- At the front of a battery pack, the current turns from one row of cells into the other. This part carries it: 40 A at most, in bursts of about 90 s.
- The two cells lie side by side, axes 28 mm apart, one showing its plus end and the other its minus end in the same plane. Each is 26.2 mm across. At the plus end only a button of 13 mm is plus, and it stands 0.5 mm proud; the steel can around it is minus. A card ring, 25 mm outside, 14 mm inside and 0.25 mm thick, is glued on the can's end around the button, and the can wears a shrink sleeve.
- Only 0.9 mm is free in front of the cells, up to a plastic wall.
- The board below is 2 mm thick, its top 14.9 mm under the axes. A slot of 0.7×2 mm, 3 mm from the plus cell's axis toward the other cell, takes a voltage tap of a few milliamperes.
- The tap is soldered by hand or machine close to a live cell, so heat must stay low.
- 30,000 a year.

With both cell ends in one plane and 0.9 mm of room, a flat strap is enough and nothing needs bending.

I take nickel-plated copper, 0.35 mm thick, blanked in one stroke. At 24 mm wide it carries 40 / 8.4 = 4.8 A/mm², and it is thin enough to laser-weld to the button of one cell and the can's bottom of the other. On the plus cell every weld must stay on the 13 mm button: the strap also spans the minus can there, and only the card ring and the sleeve keep the two from a short circuit. It leaves 0.55 mm to the plastic wall.

The outline is a slot shape, 52 mm long, with ends rounded about the cells' axes. Each end stays 1.1 mm inside its cell's edge.

The voltage tap is part of the same blank: a lead 1.3 mm wide that reaches 18.4 mm below the axis, so 1.5 mm shows under the board for solder. Its small section heats up fast at the tip and passes little heat back to the cell.

CAD program (CadQuery, mm):

```python
"""Cross link. Joins the two rows at the front."""

import cadquery as cq

BOARD_T = 2
LEAD_OUT = 1.5
CELL_D = 26.2
ROW_Y = 14
CELL_LIFT = 1.8
CELL_H = CELL_LIFT + CELL_D / 2
LINK_T = 0.35
LINK_W = 24
SENSE_W = 1.3
SENSE_Y = -3
SENSE_L = CELL_H + BOARD_T + LEAD_OUT


def sense_lead():
    return cq.Workplane("XY", origin=(0, SENSE_Y, -SENSE_L)).box(
        LINK_T, SENSE_W, SENSE_L, centered=(False, True, False)
    )


link = (
    cq.Workplane("YZ")
    .center(-ROW_Y, 0)
    .slot2D(2 * ROW_Y + LINK_W, LINK_W)
    .extrude(LINK_T)
    .union(sense_lead())
)

result = link
```
